Cleaners should see how far a scrubber's brushes have worn without taking them off. Please design the scale for it.

The brushes hang from a steel deck plate, 6 mm thick, which sinks as the bristles shorten: 15 mm from new to worn out. The scale goes on the plate's vertical edge, where 44 mm of straight length is free. The pointer is the inner edge of a fixed rail, 40 mm outboard of the deck's edge. It is 55 mm above the deck's underside with new brushes and 70 mm with worn ones. People look down over it at roughly 50°.

Keep within 45 mm above and 40 mm below the deck's underside. The deck is welded and powder coated about 0.07 mm thick. Dirty water splashes everything. 1,000 a year.

Printed marks would not last in dirty water, so the ticks are engraved. They are 1 mm wide and 0.4 mm deep, which still shows under 0.07 mm of powder. The scale is a 3 mm S235 strip, laser cut, engraved and welded to the deck's edge before coating.

Its face stands 37 mm inside the rail's edge. A look down at 50° falls 44 mm on the way, so it meets the scale 11 mm above the deck's underside with new brushes and 26 mm above with worn ones. The strip is 70 mm high and 28 mm wide, and its ticks run from 29 mm below to 31 mm above the underside. That leaves room for taller or shorter people.

There is a tick every 5 mm, longer at each 10 mm. The reading shifts with the eye's height, so it shows wear against a first reading, not an exact length.

The part in FreeCAD (millimetres):

```python
"""Wear scale. y points up and z outboard; y = 0 lies 1 mm above the deck's underside, z = 0 on the deck's edge."""

import FreeCAD as App
import Part
from FreeCAD import Vector


def slot(u, v, length, width):
    r = width / 2
    h = length / 2 - r
    wire = Part.Wire([
        Part.LineSegment(Vector(u - h, v - r, 0), Vector(u + h, v - r, 0)).toShape(),
        Part.Arc(Vector(u + h, v - r, 0), Vector(u + h + r, v, 0), Vector(u + h, v + r, 0)).toShape(),
        Part.LineSegment(Vector(u + h, v + r, 0), Vector(u - h, v + r, 0)).toShape(),
        Part.Arc(Vector(u - h, v + r, 0), Vector(u - h - r, v, 0), Vector(u - h, v - r, 0)).toShape(),
    ])
    return Part.Face(wire)


SCALE = (28, 70, 3)
SCALE_TICKS, TICK = [(v, 12 if v % 10 else 18) for v in range(-30, 31, 5)], (1, 0.4)  # place, length; width, depth


def tick_ends(v, length):
    return [(SCALE[0] / 2 - 3 - u, v) for u in (0, length)]


def scale_blank():
    blank = Part.makeBox(*SCALE, Vector(-SCALE[0] / 2, -SCALE[1] / 2, 0))
    corners = [e for e in blank.Edges if e.BoundBox.ZLength > SCALE[2] / 2]
    return blank.makeFillet(2, corners)


ticks = []
for v, length in SCALE_TICKS:
    face = slot(tick_ends(v, length)[0][0] - length / 2, v, length + TICK[0], TICK[0])
    face.translate(Vector(0, 0, SCALE[2] - TICK[1]))
    ticks.append(face.extrude(Vector(0, 0, TICK[1] + 1)))

strip = scale_blank().cut(ticks).removeSplitter()

result = strip
Part.show(result)
```
